This part carries a robot's turning column on its pedestal. Sizes in mm from pedestal top and turning axis:
- Pedestal: M20 threads at radius 262 (-90°, 30°, 150°), 16 mm pins at -82.5° and 37.5°.
- Gear unit: seat 245 up, pilot 202 x 15, body 190 reaching 59 below, sixteen M10 on 221, dowel 8 at 90°, drain plug 199 up at 170°.
- Drum: 444 across, 48 to 284 up, M6 at radius 207 (-45°, 75°, 195°).
- Connector box, 48 up: M6 at x ±48, y 254 and 298; its earth screw, M6 at x -48, y 276.
- Stop lever: 20 mm shoulder screw, M16, 118 up, seat at y 130.
- Its buffers, M8 studs: feet at x ±77, y 143, 218 up; 330 J over 15 mm.
- Cable tray, 243 up: M4 at x ±90, y 106 and 130.
- Cable clamp, 48 up: two M6, 171 out along 166° and 10 to each side of that line.

Peaks: 3.9 kN m twist, 4 kN m tilt. Dusty halls; 400 yearly.

A barrel, a deck and two stop ribs in one piece call for a casting. At 400 a year I choose ductile iron, sand-cast round one core; a weldment would need many parts and still the same milling.

The barrel narrows from 279 mm across at the deck to 250 at the gear unit's seat, with about 13 mm of wall where the core narrows below the unit. The sixteen M10 screws share 3.9 kN m / 0.1105 m, or 2.2 kN each.

Only three pads touch the pedestal, so the base can't rock. Tilting pulls the worst foot bolt with about 10 kN.

The deck, 48 mm up, carries drum and connector box. From it rise two ribs, 22 mm thick at their outer ends, which take a mean 22 kN from the buffers. The buffer threads run right through them, so drill and tap come straight in from outside. A 24 mm hole leads to the drain plug, and three small holes drain the deck.

The part in FreeCAD (millimetres):

```python
"""Base."""

import FreeCAD as App
import Part
from FreeCAD import Vector
from math import acos, atan2, cos, radians, sin, tan

PEDESTAL_H = 220
COLUMN_Z = 510  # face of the A1 carrier above the floor
DRAFT = tan(radians(1.5))
PITCH = {4: 0.7, 6: 1, 10: 1.5}
CLEAR = {20: 22}
POINT = tan(radians(20))  # height of a 140 degree drill point over its radius
SLIP_FIT = 0.02
LEAD_IN = 0.5
Z_AXIS = Vector(0, 0, 1)


def polar(r, angle, about=(0, 0)):
    return about[0] + r * cos(radians(angle)), about[1] + r * sin(radians(angle))


def turned(spots, angle):
    return [polar(u, angle, polar(v, angle + 90)) for u, v in spots]


def circle(pcd, count, start=0, about=(0, 0)):
    return [polar(pcd / 2, start + 360 * k / count, about) for k in range(count)]


def corners(u, v, about=(0, 0)):
    return [(about[0] + a * u, about[1] + b * v) for a, b in ((1, 1), (-1, 1), (-1, -1), (1, -1))]


def turn(section, at=Vector(0, 0, 0), normal=Z_AXIS):
    """Revolves a half section (r, z) about the normal that stands at that point."""
    points = [Vector(r, 0, z) for r, z in section]
    solid = Part.Face(Part.makePolygon(points + points[:1])).revolve(Vector(0, 0, 0), Z_AXIS, 360)
    solid.Placement = App.Placement(at, App.Rotation(Z_AXIS, normal))
    return solid


def bore(at, normal, d, depth):
    """The tool for a seat, with a lead-in at its mouth."""
    return turn([(0, 0), (d / 2 + LEAD_IN, 0), (d / 2, -LEAD_IN), (d / 2, -depth), (0, -depth)], at, normal)


def drill(z, spots, d, depth, kind="through", sink=None):
    """The tools for holes which go down from the height z."""
    r = d / 2
    section = [(0, 0), (r, 0)]
    if sink:
        section = [(0, 0), (sink[0] / 2, 0), (sink[0] / 2, -sink[1]), (r, -sink[1])]
    section.append((r, -depth))
    if kind == "tap":
        core, end = r - PITCH[d] / 2, depth + 2.5 * PITCH[d]
        section += [(core, -depth), (core, -end), (0, -end - core * POINT)]
    else:
        section.append((0, -depth))
    return [turn(section, Vector(x, y, z)) for x, y in spots]


def outline(points, z, out=0):
    """A convex polygon whose corners (u, v, radius) are sharp or rounded, with its sides moved out."""
    spots = [Vector(u, v, z) for u, v, _ in points]
    bends = []
    for before, at, after, p in zip(spots[-1:] + spots[:-1], spots, spots[1:] + spots[:1], points):
        back, on = (before - at).normalize(), (after - at).normalize()
        half = back.getAngle(on) / 2
        middle = (back + on).normalize()
        tip = at - middle * (out / sin(half))
        r = p[2] + out if p[2] else 0
        bends.append((r, tip + back * (r / tan(half)), tip + middle * (r / sin(half) - r), tip + on * (r / tan(half))))
    edges = []
    for (r, a, b, c), following in zip(bends, bends[1:] + bends[:1]):
        if r:
            edges.append(Part.Arc(a, b, c).toShape())
        edges.append(Part.LineSegment(c, following[1]).toShape())
    return Part.Wire(edges)


def band(discs, z):
    """The outline of a band drawn tight round discs (u, v, radius), which are listed anticlockwise."""
    spans = []
    for a, b in zip(discs, discs[1:] + discs[:1]):
        way = Vector(b[0] - a[0], b[1] - a[1], 0)
        angle = atan2(way.y, way.x) - acos((a[2] - b[2]) / way.Length)
        out = Vector(cos(angle), sin(angle), 0)
        spans.append((Vector(a[0], a[1], z) + out * a[2], Vector(b[0], b[1], z) + out * b[2], out))
    edges = []
    for (a, b, out), (c, _, out_next), (x, y, r) in zip(spans, spans[1:] + spans[:1], discs[1:] + discs[:1]):
        middle = Vector(x, y, z) + (out + out_next).normalize() * r
        edges += [Part.LineSegment(a, b).toShape(), Part.Arc(b, middle, c).toShape()]
    return Part.Wire(edges)


def rounded(width, height, r, y, z):
    return outline([(u, v, r) for u, v in corners(width / 2, height / 2, (0, y))], z)


# main reducer
RV_PILOT, RV_PILOT_L = 202, 15
RV_OUT_Z = 45
RV_PCD, RV_COUNT = 221, 16
RV_PORT_Z = -46
DOWEL_AT, DOWEL_D, DOWEL_L = 90, 8, 20

A1_BUFFER, A1_LUG = (50, 30), 22
STUD_D = 8
CLIP_T = 2
CLAMP_SCREWS = (-10, 10)


def clip_centre(d):
    """Middle of the bundle in a P-clip whose screw stands at the origin; the bundle runs along y."""
    return Vector(d / 2 + 10, 0, d / 2 + CLIP_T + 0.5)


FOOT_R = 262
FOOT_ANGLES = (-90, 30, 150)
FOOT_PIN = 16
PIN_TURN = 7.5
FOOT_SPOTS = [polar(FOOT_R, a) for a in FOOT_ANGLES]
PIN_SPOTS = [polar(FOOT_R, a + PIN_TURN) for a in FOOT_ANGLES[:2]]
PAD_H, PAD_D, DECK_Z, DECK_R, EAR_R = 10, 72, 48, 234, 304
A1_SEAT = COLUMN_Z - PEDESTAL_H - RV_OUT_Z
POCKET_Z, BOLT_Z = 34, 32
BARREL = [(0, DECK_Z - 2), (142, DECK_Z - 2), (134, DECK_Z + 4), (131, DECK_Z + 14), (125, A1_SEAT), (0, A1_SEAT)]
BASE_ROOM = [(0, 0), (204, 0), (202, 28), (196, 34), (130, 34), (119, 50), (114, A1_SEAT - 58), (98, A1_SEAT - 32), (98, A1_SEAT + 3), (0, A1_SEAT + 3)]
DOOR_ANGLE = 170
LUG_R = 207
LUG_ANGLES = (-45, 75, 195)
BOX_Y = 306
BOX_SPOTS, EARTH_AT = corners(48, 22, (0, -30)), (-48, -30)  # the earth screw bonds box and base
TRUNK = 30
LOOP_R, BASE_CLIP_ANGLE = 196, 166  # the harness's loop in the drum
TOGGLE_T = 20
TOGGLE_Z = 118
TOGGLE_SWING = 17
TOGGLE_NECK = (10, 130)
PIVOT_D, PIVOT_L, PIVOT_THREAD, PIVOT_Y, PIVOT_BOSS_Y = 20, 40, 16, 130, 88  # ISO 7379
RIB_TOP, RIB_Y, RIB_ROOT, RIB_THROUGH = 243, 168, (116, 40), 28
REACH_X, REACH_Z = turned([TOGGLE_NECK], -TOGGLE_SWING)[0]  # its neck from the pivot when it is thrown over
RIB_X = REACH_X + A1_BUFFER[1] + (RIB_TOP - TOGGLE_Z - REACH_Z) * DRAFT
A1_BUFFER_R = A1_BUFFER[0] / 2
TRAY_SPOTS = [(side * 90, y) for side in (1, -1) for y in (106, 130)]
LOOP_CLAMP_SPOTS = [(LOOP_R - clip_centre(TRUNK).x, y) for y in CLAMP_SCREWS]


def deck_outline(z, less):
    discs = []
    for a in FOOT_ANGLES:
        discs += [(*polar(EAR_R - 32, a + side * 7), 34 - less) for side in (-1, 1)] + [(0, 0, DECK_R - less)]
    return band(discs, z)


def base_casting():
    base = Part.makeLoft([deck_outline(PAD_H, 0), deck_outline(DECK_Z - 8, 1), deck_outline(DECK_Z, 7)], True, True)
    shelf = Part.makeLoft([rounded(140 - less, 130 - less, 20, 255, z) for z, less in ((PAD_H, 0), (DECK_Z, 3))], True, True)  # shelf for the box
    base = base.fuse(shelf).removeSplitter()
    base = base.fuse(turn(BARREL)).removeSplitter()
    rib_foot = DECK_Z - 2
    for side in (1, -1):
        rib = [(side * x, y, r) for x, y, r in ((RIB_X, RIB_ROOT[1], 0), (*RIB_ROOT, 0), (RIB_X + A1_LUG, RIB_Y, 10), (RIB_X, RIB_Y, 2))]
        solid = Part.makeLoft([outline(rib, rib_foot, (RIB_TOP - rib_foot) * DRAFT), outline(rib, RIB_TOP)], True, True)
        base = base.fuse(solid).removeSplitter()
    ear = Part.makeLoft([rounded(PAD_D + 26 + more, PAD_D - 14 + more, 24, -FOOT_R, z) for z, more in ((0, 0), (PAD_H, 2))], True, True)
    pocket = Part.makeLoft([rounded(96 + more, 46 + more, 22 + more / 2, -FOOT_R, z) for z, more in ((POCKET_Z, 0), (DECK_Z, 8))], True, True)
    for a in FOOT_ANGLES:
        base = base.fuse(ear.rotated(Vector(0, 0, 0), Z_AXIS, a + 90)).removeSplitter()
        base = base.cut(pocket.rotated(Vector(0, 0, 0), Z_AXIS, a + 90))
    return base


def base_room():
    boss = Part.makeCone(17, 17 + 34 * 0.15, 34, Vector(0, PIVOT_BOSS_Y, TOGGLE_Z), Vector(0, 1, 0))
    return turn(BASE_ROOM).cut(boss)


base = base_casting().cut(base_room())
base = base.cut(bore(Vector(0, 0, A1_SEAT), Z_AXIS, RV_PILOT, RV_PILOT_L + 1))
base = base.cut(bore(Vector(0, PIVOT_Y, TOGGLE_Z), Vector(0, 1, 0), PIVOT_D + SLIP_FIT, PIVOT_L - TOGGLE_T - 2))

BASE_HOLES = [
    # foot bolts
    drill(POCKET_Z, FOOT_SPOTS, CLEAR[20], POCKET_Z, sink=(40, POCKET_Z - BOLT_Z)),
    # foot pins
    drill(POCKET_Z, PIN_SPOTS, FOOT_PIN + 0.03, POCKET_Z),
    # reducer
    drill(A1_SEAT, circle(RV_PCD, RV_COUNT, 180 / RV_COUNT), 10, 22, "tap"),
    # drum lugs
    drill(DECK_Z, [polar(LUG_R, a) for a in LUG_ANGLES], 6, 13, "tap"),
    # connector box
    drill(DECK_Z, [(x, y + BOX_Y) for x, y in (*BOX_SPOTS, EARTH_AT)], 6, 14, "tap"),
    # loop tray
    drill(RIB_TOP, TRAY_SPOTS, 4, 10, "tap"),
    # loop clamp
    drill(DECK_Z, turned(LOOP_CLAMP_SPOTS, BASE_CLIP_ANGLE), 6, 14),
    # drains
    drill(DECK_Z, circle(360, 3, FOOT_ANGLES[0]), 7, 14),
    # reducer dowel
    drill(A1_SEAT, [polar(RV_PCD / 2, DOWEL_AT)], DOWEL_D, DOWEL_L / 2),
]
for tools in BASE_HOLES:
    for tool in tools:
        base = base.cut(tool)

# way to the drain plug
inward = Vector(*polar(-1, DOOR_ANGLE), 0)
base = base.cut(Part.makeCylinder(12, 32, Vector(*polar(128, DOOR_ANGLE), A1_SEAT + RV_PORT_Z), inward))

# toggle screw
base = base.cut(Part.makeCylinder(PIVOT_THREAD / 2, PIVOT_Y - PIVOT_BOSS_Y, Vector(0, PIVOT_BOSS_Y, TOGGLE_Z), Vector(0, 1, 0)))

# buffer
for side in (1, -1):
    seat = Vector(side * (RIB_X - A1_BUFFER_R * DRAFT), RIB_Y - A1_BUFFER_R, RIB_TOP - A1_BUFFER_R)
    normal = Vector(-side, 0, DRAFT).normalize()
    base = base.cut(Part.makeCylinder(STUD_D / 2, RIB_THROUGH + 1, seat - normal * RIB_THROUGH, normal))

result = base.removeSplitter()
Part.show(result)
```
